Air above this piston shuts a valve; a spring below opens it again. Heights are from the spring's lower seat, which is 39 mm across, with the valve open. The stroke is 8 mm downwards.

- Cylinder: 50 mm bore at height 9.5, widening upwards by 0.6° a side.
- Air enters through a 2 mm hole at height 23 and must always arrive above the piston seal.
- Piston seal: bought, 50 x 41 mm, 2.55 mm wide.
- The spring, 24.5 mm outside, pushes on a steel support washer of the same diameter. The washer's top, flat out to 22 mm, carries the piston at height 39.
- The spindle's 5 mm end passes through, sealed by a 5 x 1.5 mm O-ring. A nut and an 18 x 2 mm washer clamp the piston. That washer's top meets the cover at height 45.5.
- At least 980 N from 5 bar; must stand 10 bar.
- Up to 140 °C, greased.
- 5,000 a year, at low cost.

The support washer is at height 39, but the seal must stay below the air hole at 23. A flat piston would sit above the hole. So the piston is a bell: its crown rests on the washer and its rim hangs round the spring, from height 9 to 18. That leaves 4 mm below the air hole, and 1 mm above the spring seat when shut.

On the 50 mm bore, 5 bar gives 1,963 × 0.5 = 982 N. The rim is 49.5 mm across, so the seal does the rubbing. The bell is 26 mm inside at the crown, clear of the 24.5 mm spring.

The crown is 4.5 mm thick. At 10 bar the air outside the washer's flat pushes with 1,583 N, about 5 MPa in shear at its edge. A 2 mm fillet joins crown and bell.

At 5,000 a year this shape is cheaper moulded than cut from steel, and PPS-GF40 stands 140 °C. The mould fills from the centre. The seal groove, 3 mm wide and 41 mm at its root, is then turned, so no parting line crosses it, and the spindle hole is drilled.

CAD program (build123d, mm):

```python
"""Piston. Z = 0 is the rim's lower face, at height 9 with the valve open."""

from build123d import *

EDGE = 0.5
LEAD_W, LEAD_L = 0.4, 1.2  # the cone that leads an O-ring or a press fit in
TUBE_D = 20
BORE = 50
WALL = 3
CAP_NOSE_D = 15
PISTON_H = 34.5
PISTON_RIM = 9
PISTON_PLAY = 0.5
PISTON_DECK = 4
BELL_D = 26
CROWN_T = 4.5
CROWN_R = 2
PISTON_ROOT = 41
PISTON_GROOVE = 3
STEM_D = 5
COVER_RING, CAP_RING, TUBE_RING, STEM_RING = [(bore, 1.5, 1.15) for bore in (BORE, CAP_NOSE_D, TUBE_D, STEM_D)]
RING_W = 2  # width of the room that an O-ring sits in


def section(*corners):
    """An upright sketch through corners (r, z), or (r, z, fillet radius)."""
    with BuildSketch(Plane.XZ) as sketch:
        with BuildLine():
            Polyline([c[:2] for c in corners], close=True)
        make_face()
        for r, z, radius in (c for c in corners if len(c) == 3):
            fillet(sketch.vertices().sort_by_distance((r, z, 0))[0], radius)
    return sketch.sketch


def room(ring):
    """The radius of the wall that an O-ring seals against."""
    return ring[0] / 2 + ring[2]


def ring_mouth(ring, z, way):
    """Corners of the cone that leads an O-ring from a face at z into its bore."""
    return [(room(ring) + LEAD_W, z), (room(ring), z + way * LEAD_L)]


PISTON_HOLE = STEM_D + 0.2

r, root, land = (BORE - PISTON_PLAY) / 2, PISTON_ROOT / 2, (PISTON_RIM - PISTON_GROOVE) / 2
bell, deck, crown, pocket = BELL_D / 2, PISTON_RIM - PISTON_DECK, PISTON_H - CROWN_T, PISTON_H - LEAD_L - RING_W
with BuildPart() as piston:
    revolve(section((root - 2.5, 0), (r, 0), (r, land), (root, land, EDGE), (root, PISTON_RIM - land, EDGE), (r, PISTON_RIM - land),
                    (r, PISTON_RIM), (bell + WALL + 1, PISTON_RIM, 2), (bell + WALL + EDGE, PISTON_H, 4), *ring_mouth(STEM_RING, PISTON_H, -1),
                    (room(STEM_RING), pocket), (PISTON_HOLE / 2, pocket), (PISTON_HOLE / 2, crown), (bell, crown, CROWN_R),
                    (bell + EDGE, deck, 3), (root - 2.7, deck, 1.2)), Axis.Z)

result = piston.part
```
